Motors leave the factory with key and ground shaft bare, and both get knocked in the box. We want a cover that a packer pushes on by hand and a fitter pulls off without tools. It must not fall off in transit or scratch the shaft.

Measured from the shaft's end: the shaft is 8 mm across and 22.5 mm of it stands clear of the motor's face. A key 3 mm wide lies from 2 to 18 mm, with its top 5.2 mm from the shaft's axis and its edges chamfered 0.2 mm. The motor's face is flat and 30 mm across. There is no load beyond handling, and the cover is thrown away or reused. 10,000 a year, as cheap as possible.

It has to stretch a little, grip and leave no mark, so it is a soft TPE moulding with a 0.9 mm wall.

A round cap big enough for the key would hang loose on the shaft. The inside is therefore egg-shaped: a circle 0.1 mm clear of the shaft, with a smaller arc raised over the key to 5.6 mm from the axis. It narrows by 0.55° a side, so it slides on freely, starts to touch key and shaft 8 to 10 mm in and is some 0.12 mm tight at the closed end. The same taper lets it off the mould's core.

The bore is 22.6 mm deep, so when pushed right home it covers all 22.5 mm of bare shaft. At its mouth a 15.5 mm rim gives the fingers an edge to pull on, and a cone inside the mouth finds the shaft.

CAD program (build123d, mm):

```python
"""Shaft sleeve. Soft cap with a flared mouth at z = 0, raised over the key toward +x. It narrows until it grips."""

import math
from build123d import *

SHAFT_D = 8
SLEEVE_L = 22.6
SLEEVE_WALL = 0.9
SLEEVE_RIM_D = 15.5
SLEEVE_FLARE = 2
SLEEVE_PLAY, SLEEVE_CROWN_R, SLEEVE_CROWN_AT = 0.1, 2.8, 2.7


def polar(radius, angle):
    return radius * math.cos(math.radians(angle)), radius * math.sin(math.radians(angle))


def outline(corners, plane=Plane.XY):
    """A sketch through corners (x, y) or (x, y, radius)."""
    with BuildSketch() as sketch:
        Polygon(*[corner[:2] for corner in corners], align=None)
        for x, y, radius in (corner for corner in corners if len(corner) == 3):
            fillet(sketch.vertices().sort_by_distance((x, y, 0))[0], radius)
    face = sketch.sketch.face()
    return plane * (face if face.normal_at().Z > 0 else -face)


def section(corners):
    """Half a section, as (radius, z), to revolve about z."""
    return outline(corners, Plane.XZ)


def mirrored(corners):
    """Completes an outline that is symmetric about x."""
    return corners + [(x, -y, *radius) for x, y, *radius in reversed(corners)]


def egg(skin):
    """The outline of a soft cap that is drawn over shaft and key."""
    shaft, crown = SHAFT_D / 2 + skin, SLEEVE_CROWN_R + skin
    touch = math.degrees(math.acos((shaft - crown) / SLEEVE_CROWN_AT))
    x, y = polar(crown, touch)
    with BuildSketch() as sketch:
        Circle(shaft)
        with Locations((SLEEVE_CROWN_AT, 0)):
            Circle(crown)
        add(outline(mirrored([polar(shaft, touch), (SLEEVE_CROWN_AT + x, y)])))
    return sketch.sketch


mouth, wall = SHAFT_D / 2 + SLEEVE_PLAY, SLEEVE_WALL
with BuildPart() as sleeve:
    extrude(egg(SLEEVE_PLAY + wall), -SLEEVE_L - wall, taper=0.55)
    fillet(sleeve.edges().group_by(Axis.Z)[0], 1.5 * wall)
    revolve(section([(0, 0), (SLEEVE_RIM_D / 2, 0), (SLEEVE_RIM_D / 2, -wall), (mouth + wall - 0.1, -wall, SLEEVE_FLARE), (mouth + wall - 0.3, -3 * SLEEVE_FLARE), (0, -3 * SLEEVE_FLARE)]), Axis.Z)
    extrude(egg(SLEEVE_PLAY), -SLEEVE_L, taper=0.55, mode=Mode.SUBTRACT)
    revolve(section([(0, 0), (mouth + 1.5, 0), (mouth - 0.5, -2), (0, -2)]), Axis.Z, mode=Mode.SUBTRACT)

result = sleeve.part
```
